- Carries the turning bell and propeller of a miniature motor, at up to 45,900 rpm.
- Datum: the motor's mounting face, heights upward.
- It runs in two ball bearings of 1.5 mm bore, at 0.4 to 2.4 mm and 9.4 to 10.6 mm. The inner rings are 2.2 mm outside.
- The bell has a 2.0 mm bore from 11.7 to 13.8 mm.
- A 0.4 mm shim lies under the lower bearing, then an E-clip DIN 6799 size 1.2, 0.3 mm thick. End play is 0.1 mm.
- Below the datum is a hole 3.6 mm across and 2 mm deep; nothing may stick out of it.
- Loads: 1.1 N of lift, and a 10 N sideways knock at 16.1 mm. Drive torque bypasses this part.
- 2,000 a year.

The sideways knock sets the strength. At the middle of the upper bearing it bends the 1.49 mm journal with 10 x 6.1 = 61 N mm, or 190 MPa. Hardened 420 stainless carries that several times over and resists wear under the bearing rings. The shaft is turned, hardened and then ground.

Above 10.6 mm it thickens to a 2.02 mm head. The step rests on the upper inner ring and sets the bell's height. The same head presses into the bell's bore with 0.02 mm of interference, which holds it against the lift.

Right below the step the journal has an undercut, from 10.1 to 10.6 mm and 1.39 mm across, turned before hardening. Without it the step would not seat on the ring: a grinding wheel leaves a radius of 0.1 mm or more in the corner, and the ring's own corner clears only about 0.05 mm. The upper ring still has 0.7 mm of full journal in its bore. The knock bends the undercut with 10 x 6.0 = 60 N mm, or 230 MPa, which the hardened steel still carries several times over.

The journal is 0.01 mm under the bearing bore, so the shaft of the finished bell drops through both bearings. A groove 1.2 mm across and 0.5 mm wide, with its lower wall at -0.4 mm, takes the clip and leaves the end play. The foot ends at -1.2 mm, 0.8 mm inside the hole. Both ends are chamfered.

The model, in CadQuery:

```python
"""Motor shaft."""

import cadquery as cq

TUBE_TOP = 10.6
SHAFT_D = 1.5
END_PLAY = 0.1
CLIP_T = 0.3
GROOVE_D = 1.2
GROOVE_W = 0.5  # the narrowest blade
SHAFT_HEAD_D, SHAFT_FOOT, SHAFT_TOP = 2, -1.2, 13.8
SHAFT_PRESS = 0.02
JOURNAL_PLAY = 0.01
STEP_RELIEF = 0.05  # an undercut below the step, which clears the grinding wheel's corner
EDGE = 0.15


def turned(profile):
    """A section of (radius, height) corners, ready to revolve about Z."""
    return cq.Workplane("XZ").polyline(profile).close()


journal, head, groove = (SHAFT_D - JOURNAL_PLAY) / 2, (SHAFT_HEAD_D + SHAFT_PRESS) / 2, GROOVE_D / 2
catch = -CLIP_T - END_PLAY
relief = journal - STEP_RELIEF
shaft = (
    turned([
        (0, SHAFT_FOOT), (journal, SHAFT_FOOT), (journal, catch), (groove, catch), (groove, catch + GROOVE_W),
        (journal, catch + GROOVE_W), (journal, TUBE_TOP - GROOVE_W), (relief, TUBE_TOP - GROOVE_W), (relief, TUBE_TOP),
        (head, TUBE_TOP), (head, SHAFT_TOP), (0, SHAFT_TOP)])
    .revolve(360, (0, 0, 0), (0, 1, 0))
    .faces("<Z or >Z").edges().chamfer(EDGE)
)

result = shaft
```
